One upright spindle in a toy's gearbox drives two things: an arm crank on top and a slow timing wheel below. Heights are from the underside of its main wheel.

- Driver: acetal, 12 teeth, module 0.5, shift +0.3, 12 mm away, from -0.1 to 2.5. Ratio 3:1.
- Timing wheel: acetal, 48 teeth, module 0.5, shift -0.3, 14 mm away, from -4.45 to -1.75. Ratio 6:1.
- Lower bearing: a 5.7 bore through the box's floor, from -1.6 to -0.1. The part is put in from above.
- Upper bearing: a 4.1 bore in the lid, from 11.4 to 12.8.
- Crank: a square socket of 2.55 mm, from 12.9 to 14.7; it must not slip.
- Another gear of 8.35 radius turns 12 mm away, from 4.1 to 6.5.
- 76 rpm. Up to 87 N mm comes in; the timing wheel takes up to 30 of it.
- 100,000 a year.

Wheel, spindle, pinion and crank seat have to turn together, so I mould them as one piece. It is nylon, because both gears that it meets are acetal.

The main wheel has 36 teeth and is 2.3 mm thick. The timing pinion has eight, with a shift of +0.3 to strengthen their roots. Its tip is 5.3 mm across, so it passes down through the 5.7 bore, and the 5.6 journal above it then fills that bore. At 30 N mm a pinion tooth carries 30 / 2 = 15 N.

The spindle starts at 4.2 mm and tapers by its draft to 4.0 in the lid, which leaves 0.1 of play. It stays 1.5 mm clear of the gear beside it. At its top a 2.6 mm square presses into the crank; the rim of the spindle round the square forms a small shoulder.

A 1.1 mm hole from below thins the pinion and journal, to reduce sink. There are no undercuts.

The model, in CadQuery:

```python
"""Arm gear. Wheel, crank spindle and the timing wheel's pinion in one."""

import math
import cadquery as cq

PIN_DRAFT = 0.6
MODULE = 0.5
SHIFT = 0.3
BACKLASH = (0.03, 0.1)
ARM_T = 36
SPIN_T = 8
ARM_FACE = 2.3
ARM_GEAR_Z = 196.6
BOX_WALL = 1.4
BOX_FLOOR_Z = 195
BOX_LID_Z = 208
LAYERS = (188.3, 189.6, 192)


def slope(degrees):
    return math.tan(math.radians(degrees))


def polar(radius, degrees):
    return radius * math.cos(math.radians(degrees)), radius * math.sin(math.radians(degrees))


def peg(d, start, end, draft=PIN_DRAFT):
    """A round post or core pin, d across at its start."""
    tip = d - 2 * abs(end - start) * slope(draft)
    return (
        cq.Workplane("XZ")
        .polyline([(0, start), (d / 2, start), (tip / 2, end), (0, end)])
        .close()
        .revolve(360, (0, 0, 0), (0, 1, 0))
    )


def tooth_angle(count, shift, r, module):
    """Half the angle that an involute tooth spans at this radius, in radians."""
    pitch = module * count / 2
    roll = math.sqrt(max((r / pitch / math.cos(math.radians(20))) ** 2 - 1, 0))
    thick = module * (math.pi / 2 + 2 * shift * slope(20)) - BACKLASH[shift < 0]
    return thick / 2 / pitch + slope(20) - math.radians(20) - roll + math.atan(roll)


def teeth(count, shift, start, end, module=MODULE):
    """An involute spur gear with full tips, round roots and a tooth on +x."""
    pitch = module * count / 2
    root, tip = pitch - module * (1.25 - shift), pitch + module * (1 + shift)
    low = max(pitch * math.cos(math.radians(20)), root + module / 4)
    middle = (2 * low + tip) / 3

    def at(r, way, k):
        return polar(r, 360 * k / count + way * math.degrees(tooth_angle(count, shift, r, module)))

    outline = cq.Workplane("XY", origin=(0, 0, start)).moveTo(*at(low, -1, 0))
    for k in range(count):
        outline = (
            outline.threePointArc(at(middle, -1, k), at(tip, -1, k))
            .lineTo(*at(tip, 1, k))
            .threePointArc(at(middle, 1, k), at(low, 1, k))
            .threePointArc(at(root, 0, k + 0.5), at(low, -1, k + 1))
        )
    return outline.close().extrude(end - start)


floor = BOX_FLOOR_Z - ARM_GEAR_Z
lid = BOX_LID_Z + BOX_WALL + 0.1 - ARM_GEAR_Z
foot = LAYERS[2] - ARM_GEAR_Z

square = (
    cq.Workplane("XY", origin=(0, 0, lid))
    .rect(2.6, 2.6)
    .extrude(1.7)
    .edges(">Z")
    .chamfer(0.25)
)

result = (
    teeth(ARM_T, -SHIFT, 0, ARM_FACE)
    .union(cq.Workplane("XY").circle(5.6 / 2).extrude(floor))
    .union(teeth(SPIN_T, SHIFT, foot, floor))
    .union(peg(4.2, ARM_FACE, lid))
    .union(square)
    .cut(peg(1.1, foot, 1))
)
```
